A camera looks forward beside the tool of a robot arm. Its front half needs an enclosure.

- Datum: the hand's front face, z = 0, on the tool axis; y points to the camera.
- The hand's own pod ends at z = 0 in a rounded outline, 72 mm wide, from y = 48.5 to 107.5, with a 4.2 mm wall. The part continues it.
- Two M3 threads, 6 mm deep, lie in that face at x = ±25, y = 57.5. They can only be reached from the front.
- A foam seal, 3.2 mm wide and 1.5 mm thick when free, runs along the pod's wall and passes inside the two threads, on bosses 12 mm across. It is to be squeezed to 1 mm.
- Camera and light board, up to 48 mm wide, stand on the hand round y = 81 and reach z = 64.
- A 2 mm thick translucent front plate with the lens window is bonded on, its face at z = 68.
- Grippers need the room below y = 45.
- Touched by hand; IP54, 0 to 50 °C. 1,000 a year.

The screws decide the shape. They sit low in the hand's face and are reached from the front, so two flutes run back along the lower corners and end at 5.5 mm thick lugs. A driver passes along them, and the heads stay out of the way.

The rest is a shell moulded in PC-ABS, which takes knocks. Its wall is 2 mm thick at the front and along the flutes, and grows to 4.2 mm at the rear, where it backs the foam. The shell narrows from 72 mm at the rear to 65 at the front, and its hollow narrows too, so it leaves the mould toward its open rear edge. Corners inside the hollow have a 1 mm radius, and the ribs widen by 0.5 mm on either side where they meet the roof. The corners where the flutes end at the lugs, which carry the shell, have a 0.5 mm radius. So have the outer edges of the flutes and lugs, which hands touch and which a plain cut would leave sharp.

At the front a recess 2 mm deep takes the bonded plate on a ledge 3 mm wide. At the rear a step 1 mm deep takes the foam, so the shell's edge sets its squeeze. A 2 mm wall would leave this step only 1.2 mm wide, and away from the lugs it would press just 1 mm of the foam's 3.2 mm width, too little to hold it. At 4.2 mm, less the 0.8 mm rim outside the foam, the step is 3.4 mm wide and presses the whole width. A flange inside the edge would need less plastic, but it would catch on the mould's core, so the wall thins slowly toward the front instead. It cools over four times as long as a 2 mm wall, which 1,000 a year can bear, and the mould should fill it from the thick end, or it may sink. The whole seam has to be tested for IP54.

Both screws lie low, and nothing clamps the roof. Foam pressed over its whole width also pushes the roof off about three times as hard as 1 mm of it would, so it should be a soft grade. Two ribs under the roof reach 2.5 mm into the hand's pod and keep its edge from rising more than about 0.3 mm. Inward and sideways they hold nothing: there only the screws and the shell's own stiffness keep the halves in line. Whether the roof's edge seals well enough has to be tested.

The model, in CadQuery:

```python
"""Camera shell. The hand's front face, z = 0 in the brief, lies at z = 100 here."""

from math import copysign, cos, radians, sin
import cadquery as cq

GASKET_SEAT = 1
CLEAR = {2: 2.4, 2.5: 2.9, 3: 3.4, 4: 4.5}
FRONT = 100
POD_FRONT = ((FRONT, 36, 48.5, 107.5), (134, 35, 49.7, 105.7), (168, 32.5, 52, 102))
POD_FULLNESS = 3.2
POD_EDGE = 2
POD_FACE = POD_FRONT[-1][0]
POD_SCREW_AT, POD_LUG, SCOOP_REAR, SCOOP_FRONT = (25, 57.5), 5.5, (20, 62.5), (18, 65)
POD_WALL, SHELL_WALL, SHELL_FILLET, FACE_PLATE, FACE_RIM = 4.2, 2, 1, 2, 2.2
SHELL_WALLS = (POD_WALL, 3.7, SHELL_WALL)  # at the rows of POD_FRONT: the rear backs the foam, and the hollow narrows forward to free the mould's core
SOFT_EDGE, RIB_FLARE = 0.5, 0.5


def polar(r, angle):
    return r * cos(radians(angle)), r * sin(radians(angle))


def both(x, y):
    return [(x, y), (-x, y)]


def hoop(points):
    return cq.Wire.assembleEdges([cq.Edge.makeSpline(points, periodic=True, parameters=list(range(len(points) + 1)))])


def full(angle, fullness):
    return [copysign(abs(v) ** (2 / fullness), v) for v in polar(1, angle)]


def pod_outline(z, half, low, high, inset=0):
    points = [full(7.5 + 15 * k - 90, POD_FULLNESS) for k in range(24)]
    return hoop([cq.Vector((half - inset) * u, (low + high) / 2 + ((high - low) / 2 - inset) * v, z) for u, v in points])


def pod_front(insets=(0, 0, 0)):
    return cq.Workplane(obj=cq.Solid.makeLoft([pod_outline(*row, inset) for row, inset in zip(POD_FRONT, insets)]))


def scoops(grow=0):
    """The two flutes under the camera shell, through which a driver reaches its screws."""
    section = cq.Sketch().rect(30 + 2 * grow, 30 + 2 * grow).vertices().fillet(5.5 + grow)
    sections = []
    for z, (x, y) in ((FRONT + POD_LUG, SCOOP_REAR), (POD_FACE + 1, SCOOP_FRONT)):
        z -= (POD_LUG + 1) * (grow > 0 and z < POD_FACE)
        sections.append(section.moved(cq.Location(cq.Vector(x + 15, y - 15, z))))
    flute = cq.Workplane("XY").placeSketch(*sections).loft()
    if not grow:  # the corner where a flute ends at its lug
        flute = flute.faces("<Z").edges().fillet(SOFT_EDGE)
    return flute.mirror("YZ", union=True)


def face_outline(inset, depth):
    """The camera's front face, drawn in by inset, as a slab of that depth."""
    corners = (
        cq.Workplane("XY", origin=(0, 0, POD_FACE))
        .pushPoints(both(SCOOP_FRONT[0] + 15, SCOOP_FRONT[1] - 15))
        .rect(30 + 2 * inset, 30 + 2 * inset)
        .extrude(-depth)
        .edges("|Z")
        .fillet(5.5 + inset)
    )
    return cq.Workplane(obj=pod_outline(*POD_FRONT[-1], inset)).toPending().extrude(-depth).cut(corners)


def shell_form():
    form = pod_front().faces(">Z").edges().fillet(POD_EDGE)
    flutes = scoops()
    surfaces = [cq.Compound.makeCompound(body.faces().vals()) for body in (form, flutes)]

    def is_rim(edge):
        middle = cq.Vertex.makeVertex(*edge.positionAt(0.5).toTuple())
        return all(surface.distance(middle) < 0.01 for surface in surfaces)

    screws = (
        cq.Workplane("XY", origin=(0, 0, FRONT))
        .pushPoints(both(*POD_SCREW_AT))
        .circle(CLEAR[3] / 2)
        .extrude(POD_LUG)
    )
    return (
        form.cut(flutes)
        # hands touch the edges where the flutes cut the skin
        .edges()
        .filter(is_rim)
        .fillet(SOFT_EDGE)
        .cut(face_outline(FACE_RIM, FACE_PLATE))
        .cut(face_outline(FACE_RIM + 3, FACE_PLATE + SHELL_WALL))
        .cut(screws)
    )


def shell_room():
    beyond = cq.Workplane("XY", origin=(0, 0, POD_FACE - FACE_PLATE - SHELL_WALL)).box(
        200, 300, 20, centered=(True, True, False)
    )
    room = pod_front(SHELL_WALLS).cut(scoops(SHELL_WALL)).cut(beyond)
    flutes = room.faces("<Y or >Y").edges().filter(lambda edge: edge.BoundingBox().zlen > SHELL_WALL)
    return room.faces(">Z").edges().add(flutes).fillet(SHELL_FILLET)


def shell_ribs():
    """Two ribs under the roof, whose ends reach into the hand's pod and keep the roof's edge from rising"""
    roof = POD_FRONT[0][3]
    sections = []
    for z, width, low, root in ((FRONT, 1.4, roof - 7, roof - 4.4), (FRONT + 20, 1.8, roof - 7.3, roof - 5), (POD_FACE - 3, 2.8, roof - 8.5, roof - 7.4)):
        flank = [(width / 2, low), (width / 2, root - RIB_FLARE), (width / 2 + 2 * RIB_FLARE, root + RIB_FLARE)]  # it flares into the roof
        outline = flank + [(-x, y) for x, y in flank[::-1]]
        sections.append(cq.Wire.makePolygon([cq.Vector(9 + x, y, z) for x, y in outline], close=True))
    end = cq.Workplane("XY", origin=(9, roof - 7, FRONT - 2.5)).box(
        1.4, 7 - POD_WALL - 0.5, 2.5, centered=(True, False, False)
    )
    return cq.Workplane(obj=cq.Solid.makeLoft(sections, True)).union(end).mirror("YZ", union=True)


def pod_seal(depth, play=0):
    """The way of the camera's gasket: along the pod's wall, and inside the two screws"""
    screws = (
        cq.Workplane("XY", origin=(0, 0, FRONT))
        .pushPoints(both(*POD_SCREW_AT))
        .circle(6 + play)
        .extrude(depth)
    )
    opening = cq.Workplane(obj=pod_outline(*POD_FRONT[0], POD_WALL + play)).toPending().extrude(depth).cut(screws)
    seal = cq.Workplane(obj=pod_outline(*POD_FRONT[0], 1 - play)).toPending().extrude(depth)
    width = 6.4 - 2 * play
    for x, y in both(*POD_SCREW_AT):
        slot = (
            cq.Workplane("XY", origin=(x, y, FRONT))
            .transformed(rotate=(0, 0, copysign(40, x) - 90))
            .center(5, 0)
            .slot2D(10 + width, width)
            .extrude(depth)
        )
        seal = seal.cut(slot)
    return seal.cut(opening)


result = shell_form().cut(shell_room()).union(shell_ribs()).cut(pod_seal(GASKET_SEAT, 0.2))
```
